Above a robot's cargo opening, a gear drive turns the door between two plates. With the door open, a guest's fingers must not get at the gears, nor meet the lower plate's cut edge. Design the screen for this.

- Datum: top of the lower plate, which is 3 mm thick with a radius of 168 mm. The upper plate starts at 30 mm.
- The opening spans 42 degrees to either side of the front, and widens to 47 at the upper plate.
- The door's inner face passes at a radius of 172 mm.
- Its carrier plate passes at heights of 15 to 18, out to a radius of 166 mm. The door's fixing tabs pass from 24 mm upward, across the screen's line.
- The gears lie within a radius of 102 mm. For children from 3 years, ISO 13857 allows a slot of 6 to 8 mm if the danger is 40 mm or more behind it.
- M3 threads in the lower plate on a radius of 159 mm, at -38, 0 and 38 degrees.
- 1,500 a year.

The screen has to stand between the carrier plate at 166 mm and the door at 172. That leaves room for a thin curved wall: 2.2 mm thick, with its outside at 170.5 mm.

It rises to 23 mm, just under the door's tabs. The slot up to the upper plate is then 7 mm, and the gears lie more than 60 mm behind it. Below the datum a lip of 5 mm hangs over the plate's cut edge. The wall spans 52 degrees to either side, 5 more than the opening at the upper plate.

Three lugs, 3 mm thick, lie on the plate and take the screws, far below the carrier plate.

It is moulded in black PC-ABS, which is tough enough for a thin wall that hands will knock. The mould parts at the underside of the lugs, and the wall tapers by 1 degree a side up and down from there, to 1.4 mm at its upper edge.

The part in build123d (millimetres):

```python
"""Valance. It covers the lower plate's cut edge, and screens the door's drive while the door is open: the slot above it is 7 mm, to ISO 13857."""

import math
from build123d import *

WALL = 3
DRAFT = 1
CLEAR = {2: 2.4, 3: 3.4, 4: 4.5, 5: 5.5, 6: 6.6, 8: 9, 10: 10.5}  # clearance holes, ISO 273
VALANCE_R, VALANCE_T, VALANCE_H, VALANCE_LIP, VALANCE_ARC, VALANCE_LUG_R, VALANCE_LUG_ANGLES = 170.5, 2.2, 23, 5, 52, 159, (-38, 0, 38)


def tan(angle):
    return math.tan(math.radians(angle))


def polar(r, angle, z=0):
    """A point at an angle from the front toward +x."""
    return Vector(r * math.sin(math.radians(angle)), -r * math.cos(math.radians(angle)), z)


def round_about(r, angles):
    return [(polar(r, a).X, polar(r, a).Y) for a in angles]


def meridian(angle):
    """The upright plane through the robot's axis at that angle: x outward, y up."""
    return Plane((0, 0, 0), polar(1, angle), polar(1, angle - 90))


def ring(profile, start=-180, end=180):
    """A profile of (radius, height) points, revolved between two angles. A third number rounds that corner."""
    with BuildPart() as part:
        with BuildSketch(meridian(start)) as section:
            Polygon(*[point[:2] for point in profile], align=None)
            for r, z, radius in [point for point in profile if len(point) == 3]:
                fillet(section.vertices().sort_by_distance((r, z, 0))[0], radius)
        revolve(axis=Axis.Z, revolution_arc=end - start)
    return part.part


inner = VALANCE_R - VALANCE_T
up, down = VALANCE_H * tan(DRAFT), VALANCE_LIP * tan(DRAFT)
with BuildPart() as valance:
    add(ring([(inner + down, -VALANCE_LIP), (VALANCE_R - down, -VALANCE_LIP), (VALANCE_R, 0), (VALANCE_R - up, VALANCE_H), (inner + up, VALANCE_H), (inner, 0)], -VALANCE_ARC, VALANCE_ARC))
    with BuildSketch():
        for angle in VALANCE_LUG_ANGLES:
            with Locations(Pos(polar(VALANCE_LUG_R + 2, angle)) * Rot(0, 0, angle)):
                RectangleRounded(16, 17, 1)
        with Locations(*round_about(VALANCE_LUG_R, VALANCE_LUG_ANGLES)):
            Circle(CLEAR[3] / 2, mode=Mode.SUBTRACT)
    extrude(amount=WALL)

result = valance.part
```
